- Purpose: hold the end link of a drag chain on a travelling robot. One bracket stands still, the other rides along.
- The end link is 200 mm wide, 64 mm high and 70 mm long. Its four edges along the chain are rounded to 5 mm. Each side has two M6 threads, 36 mm apart along the chain and 32 mm above the link's underside.
- The fixed bracket stands on a flat sheet, 2 mm thick.
- The moving one stands on the top edge of a 25 mm plate, 200 mm wide, and overhangs it by 45 mm along the chain.
- Loads: up to 1.6 m of hanging chain and lines, about 100 N, and 50 N along the chain when the robot accelerates.
- Lines leave through the link's open end, which must stay clear.
- 120 needed each year.

The link already has threads in both sides, so the bracket is a U that the link drops into. Both ends stay open for the lines.

It is 4 mm S235, laser-cut and folded twice, 70 mm long like the link and 201 mm wide inside. The thickness is for the moving end, where 45 mm of the floor hangs free beyond the plate. It also gives a sound weld on that 25 mm edge.

The sides are 50 mm high. The link's threads lie 32 mm above its underside, so the holes sit 36 mm above the bracket's foot and keep about 11 mm of metal over them. The 6.6 mm holes leave room for the link's tolerance along the chain and in height, but not across it. A U exactly as wide as the link would be 0.2 mm too narrow with 0.1 mm of paint on each side. The inside width of 201 mm covers that and 0.5 mm of error in folding, and still leaves 0.3 mm to drop the link in; shim washers between link and sides fill the gap at the screws. Four button-head screws carry the load, so the chain comes off without touching the weld. The bracket is tumbled before it is welded in place and painted.

The part in FreeCAD (millimetres):

```python
"""Chain bracket."""

import math
import FreeCAD as App
import Part
from FreeCAD import Vector

CLEAR = {3: 3.4, 4: 4.5, 5: 5.5, 6: 6.6, 8: 9, 10: 11, 12: 13.5, 16: 17.5, 20: 22}
CHAIN_WIDE = 200
CHAIN_THICK = 64
CHAIN_BRACKET = (4, 70, 50)
CHAIN_PLAY = 0.5        # on each side of the link, for paint and folding; shim washers fill it at the screws
CHAIN_MIDDLE = CHAIN_BRACKET[0] + CHAIN_THICK / 2


def bend(side, x, z, radius):
    """The bottom corner arc about (side * x, z), from the upright to the base."""
    slant = radius * math.sqrt(0.5)
    return Part.Arc(
        Vector(side * (x + radius), 0, z),
        Vector(side * (x + slant), 0, z - slant),
        Vector(side * x, 0, z - radius),
    ).toShape()


def line(x1, z1, x2, z2):
    return Part.LineSegment(Vector(x1, 0, z1), Vector(x2, 0, z2)).toShape()


def chain_channel(thick, long, high, play=0):
    half = CHAIN_WIDE / 2 + play + thick
    inside = half - thick
    radius = thick
    x, z = inside - radius, thick + radius  # centre of each bend
    profile = Part.Wire([
        line(-half, high, -half, z),
        bend(-1, x, z, radius + thick),
        line(-x, 0, x, 0),
        bend(1, x, z, radius + thick),
        line(half, z, half, high),
        line(half, high, inside, high),
        line(inside, high, inside, z),
        bend(1, x, z, radius),
        line(x, thick, -x, thick),
        bend(-1, x, z, radius),
        line(-inside, z, -inside, high),
        line(-inside, high, -half, high),
    ])
    profile.translate(Vector(0, -long / 2, 0))
    return Part.Face(profile).extrude(Vector(0, long, 0))


def make_chain_bracket():
    part = chain_channel(*CHAIN_BRACKET, CHAIN_PLAY)
    grip = CHAIN_PLAY + CHAIN_BRACKET[0]
    holes = [
        Part.makeCylinder(
            CLEAR[6] / 2,
            grip,
            Vector(side * (CHAIN_WIDE / 2 + grip), y, CHAIN_MIDDLE),
            Vector(-side, 0, 0),
        )
        for side in (-1, 1)
        for y in (-18, 18)
    ]
    return part.cut(holes)


result = make_chain_bracket()
Part.show(result)
```
